A hexagonal box, 200 mm across flats with one flat facing forward, sits on a robot's 80 mm neck and carries lamps and a camera, about 5 kg in all; this part is its underside and its joint to the neck. From the neck's axis (mm, front toward -y), three M5 tie rods come up on a 56 mm circle, one of them straight behind, and a cable whose plugs need a 16 mm opening comes up at (0, -27). The box wall has M4 threads in its six corners, 107 from the axis. Two circuit boards stand on top, with M3 screws on 92 x 44 about (0, 61) and on 34 x 34 about (-59, 0), and a 9.7 mm microphone listens downward at (58, -48). A person may push the camera with 20 N, 270 mm above. People can touch the lower edge; 60 a year.

The whole head stands on this plate, so it is metal: 4 mm 6061 aluminium, laser-cut, then countersunk and tapped in a jig, and painted because it shows.

The push gives 20 x 270 = 5,400 Nmm. Taken across the neck's 80 mm width, that is about 25 MPa in a 4 mm plate, so ribs aren't needed.

The outline follows the box, with 5 mm corners. The lower edge has a 2 mm chamfer, since it is the one people touch.

Six M4 screws are countersunk from below, which leaves the visible underside flat. The tie rods pass 5.5 mm holes and clamp the plate directly onto the neck. Eight M3 threads take the screws of both boards, so the boards need no nuts. The cable gets its 16 mm hole, and the microphone is glued into a 10 mm one.

The model, in build123d:

```python
"""Box floor."""

import math
from functools import cache
from build123d import *

NECK_WAY, NECK_WAY_D, TIE_CIRCLE = (0, -27), 16, 56  # the cable's two plugs pass one after the other
BOX_FLATS = 200
BOX_PLATE = 4
BOX_CORNER = 5
BOX_CHAMFER = 2
BOX_BOSSES = 214
MICROPHONE_XY = (58, -48)
VIDEO_XY = (-59, 0)
VIDEO_HOLES = 34
HEAD_HOLES = (92, 44)
HEAD_XY = (0, 61)
CLEAR = {2: 2.4, 2.5: 2.9, 3: 3.4, 4: 4.5, 5: 5.5, 6: 6.6, 8: 9}
CUT, SIDES, HERE = Mode.SUBTRACT, (1, -1), [(0, 0)]
FLIP = Rot(180, 0, 0)


def polar(r, angle):
    """A place at `angle` from the nose, toward the robot's left."""
    return r * math.sin(math.radians(angle)), -r * math.cos(math.radians(angle))


def circle_of(d, count, first=0):
    return [polar(d / 2, first + 360 * k / count) for k in range(count)]


def corners(w, h=None, at=(0, 0)):
    return [(at[0] + i * w / 2, at[1] + j * (h or w) / 2) for i in SIDES for j in SIDES]


def level(points, z=0, turn=Location()):
    return [Pos(x, y, z) * turn for x, y in points]


def prism(sketch, z0, z1, mode=Mode.ADD, at=Location()):
    add(extrude(sketch.moved(Pos(0, 0, z0)), z1 - z0, dir=(0, 0, 1), mode=Mode.PRIVATE).moved(at), mode=mode)


def rod(d, z0, z1, places=HERE, mode=Mode.ADD):
    with Locations(*[(p if isinstance(p, Location) else Pos(*p)) * Pos(0, 0, (z0 + z1) / 2) for p in places]):
        Cylinder(d / 2, abs(z1 - z0), mode=mode)


def turned(profile, places=(Location(),), mode=Mode.ADD, arc=360):
    with BuildSketch(Plane.XZ) as half:
        Polygon(*profile, align=None)
    solid = revolve(half.sketch, Axis.Z, arc, mode=Mode.PRIVATE)
    add([solid.moved(p * Rot(0, 0, -90 - arc / 2 if arc < 360 else 0)) for p in places], mode=mode)


def drill(d, places, depth):
    rod(d, -depth, 0, places, CUT)


def countersink(m, places, depth):
    head, hole = 1.12 * m + 0.02, CLEAR[m] / 2
    turned([(0, 0), (head, 0), (hole, hole - head), (hole, -depth), (0, -depth)], places, CUT)


def hexagon(flats, radius=0):
    with BuildSketch() as outline:
        RegularPolygon(flats / 2, 6, major_radius=False)
        if radius:
            fillet(outline.vertices(), radius)
    return outline.sketch


TIE_XY = circle_of(TIE_CIRCLE, 3, 60)
BOX_XY = circle_of(BOX_BOSSES, 6, 30)


@cache
def make_box_floor():
    with BuildPart() as floor:
        prism(hexagon(BOX_FLATS, BOX_CORNER), 0, BOX_PLATE)
        chamfer(floor.edges().group_by(Axis.Z)[0], BOX_CHAMFER)
        countersink(4, level(BOX_XY, 0, FLIP), BOX_PLATE)
        for d, points in {CLEAR[5]: TIE_XY, NECK_WAY_D: [NECK_WAY], 10: [MICROPHONE_XY], 3: corners(*HEAD_HOLES, HEAD_XY) + corners(VIDEO_HOLES, at=VIDEO_XY)}.items():
            drill(d, level(points, BOX_PLATE), BOX_PLATE)
    return floor.part


result = make_box_floor()
```
